Wanted: the piece that takes current from a push-on receptacle to a sprung brush arm in a 12 V motor; 1,000,000 a year. Heights count from the middle of the arm's foot toward the plug.

- Plug end: tab 2.8 x 0.5 mm to DIN 46244, tip at 14 mm, also usable for a soldered wire.
- Arm end: a flat bronze foot 5 mm high, held by two 1.5 mm rivets, 3.2 mm apart across the centre line. Rivet heads are 2.6 mm.
- Between them, from 2.5 to 6.8 mm, a plastic post 3 x 6 mm in section is moulded round the piece. It passes through a steel plate that must stay insulated.
- Plugging pushes with up to 53 N toward the arm. None of that may move the arm.
- Current: 1.3 A running, 8.2 A for up to 3 s.

The standard fixes 0.5 mm thickness at the tab, so the whole piece is flat 0.5 mm strip, pierced and blanked in one die. Brass C260 conducts and takes solder.

The pad is 7.8 x 5 mm, with two 1.6 mm holes for the rivets. Inside the post the strip widens to 4.4 mm over a 2 mm length, with a 1.4 mm hole that fills with plastic. The two shoulders and the hole offer about 1.5 mm² against the push: 53 / 1.5 = 35 MPa on the plastic. At 4.4 mm wide, 0.8 mm of post remains on each side as insulation.

The tab has 0.8 mm corners and a coined bevel, 0.1 mm deep over 0.6 mm on both faces, to lead the receptacle on. A 1.2 mm hole takes a soldered wire. Beside it 0.8 mm² of brass remains, about 10 A/mm² for the short stall.

The model, in CadQuery:

```python
"""Terminal."""

import cadquery as cq

CAP_Z = 47.8  # the steel plate's face toward the arm; sizes that end in _Z count from the motor's mounting face
TERMINAL_TIP_Z = 56.5
TAB_W, TAB_T = 2.8, 0.5  # DIN 46244 tab 2.8 x 0.5
TAB_HOLE_D = 1.2
TAB_HOLE_BACK = 1.8
TAB_CORNER = 0.8
TAB_BEVEL, TAB_BEVEL_L = 0.1, 0.6  # coined lead-in on both faces
ANCHOR_W, ANCHOR_L, ANCHOR_HOLE_D = 4.4, 2, 1.4  # moulded into the post, bears a plug's push
PAD_W = 7.8
BRUSH_Z = 42.5
ARM_W = 5
RIVET_HOLE_D = 1.6
RIVET_SPACING = 3.2
POST_H = 1.5  # leaves 7.2 of tab for a receptacle
ANCHOR_AT = (ARM_W / 2 + CAP_Z + POST_H - BRUSH_Z) / 2
TIP = TERMINAL_TIP_Z - BRUSH_Z


def terminal_corners():
    """The terminal's outline, from the middle of its rivet pad: pad, anchor and tab."""
    low, high = ANCHOR_AT - ANCHOR_L / 2, ANCHOR_AT + ANCHOR_L / 2
    half = [(PAD_W / 2, -ARM_W / 2), (PAD_W / 2, ARM_W / 2), (TAB_W / 2, ARM_W / 2), (TAB_W / 2, low),
            (ANCHOR_W / 2, low), (ANCHOR_W / 2, high), (TAB_W / 2, high), (TAB_W / 2, TIP)]
    return half + [(-x, y) for x, y in half[::-1]]


def tab_bevel():
    """The wedge that is coined off one face of the tab's tip."""
    face = TAB_T / 2
    return (
        cq.Workplane("XZ")
        .polyline([(face, TIP - TAB_BEVEL_L), (face, TIP), (face - TAB_BEVEL, TIP)])
        .close()
        .extrude(TAB_W, both=True)
    )


bevel = tab_bevel()
terminal = (
    cq.Workplane("YZ")
    .polyline(terminal_corners())
    .close()
    .extrude(TAB_T / 2, both=True)
    .edges("|X exc (<Y or >Y or >Z)")
    .fillet(TAB_T / 2)
    .edges("|X and (<Y or >Y)")
    .fillet(TAB_T)
    .edges("|X and >Z")
    .fillet(TAB_CORNER)
    .faces(">X")
    .workplane(origin=(0, 0, 0))
    .pushPoints([(-RIVET_SPACING / 2, 0), (RIVET_SPACING / 2, 0)])
    .hole(RIVET_HOLE_D)
    .pushPoints([(0, ANCHOR_AT)])
    .hole(ANCHOR_HOLE_D)
    .pushPoints([(0, TIP - TAB_HOLE_BACK)])  # solder hole
    .hole(TAB_HOLE_D)
    .cut(bevel)
    .cut(bevel.mirror("YZ"))
)

result = terminal
```
